The gearbox of a tracked tiller drives its tool through a chain, which tries to tip the gearbox backward. A 6 mm steel plate bolted to the gearbox reaches back to a cross tube of the frame. The part asked for joins that plate to the tube.

Datum: the front face of the tube, at mid-height. The tube is 60 mm square and made of mild steel, with a 4 mm wall and corners rounded to 8 mm outside.

- Two M12 × 25 screws hold the plate, 22 mm ahead of the datum and 18 mm above and below it. They go in from the plate's outer side. There is no room to hold a nut behind.
- The plate lies flat against the part, in a vertical plane square to the tube. Its rear edge passes only 3 to 4 mm ahead of the tube's face.
- Load: up to 13 kN, mainly vertical, at the screws, if the gearbox's other mountings carry none of it.
- Stay within 60 mm of the tube's face.
- Outdoors, in mud.
- Quantity: 200 a year.

Since no nut can be held behind, the threads must be in the part itself. That sets the thickness: 12 mm of plate gives an M12 screw one diameter of thread. The 25 mm screw passes the 6 mm plate and still fills it.

I cut the lug from S235 by laser and tap the two holes. It is 66 mm high and stands 38 mm out from the tube, with its straight rear edge welded to the tube's face. The front corners are rounded to 12 mm.

The 13 kN acts 22 mm from the weld, a moment of 286 N m. The lug stands 3 mm past the tube at top and bottom, and the tube's rounded corners leave only 44 mm of flat face. I count that much weld, with 3 mm of throat down each side of the lug. On the side away from the plate it is a fillet. On the plate's side a fillet would reach 4.2 mm along the lug and hold the plate off. The rear edge is drawn square, so on that side it must be bevelled before welding, 5 mm deep at 45°, of which I count 3 mm, and the weld ground flush. Together the two welds carry 6 × 286,000 / (2 × 3 × 44²) = 148 MPa of bending and 49 MPa of shear, together 156 MPa, where a fillet weld on S235 may carry about 208 MPa. The height is therefore set by the screws, 36 mm apart, and the metal round them, not by strength.

CAD program (CadQuery, mm):

```python
"""Stay lug, drawn flat: x forward, y up, z through its thickness. HITCH is the middle of the tube, so the datum lies at x = -140, y = 320."""

import cadquery as cq

HITCH = (-170, 320)
HITCH_TUBE = 60
THICK = 12

STAY_BOLTS = [(-118, 302), (-118, 338)]

x, z = HITCH[0] + HITCH_TUBE / 2, HITCH[1]

result = (
    cq.Workplane("XY", origin=(x, z, 0))
    .box(38, 2 * 33, THICK, centered=(False, True, False))
    .edges("|Z and >X")
    .fillet(12)
    .faces(">Z")
    .workplane(origin=(0, 0, 0))
    .pushPoints(STAY_BOLTS)
    .hole(12)
)
```
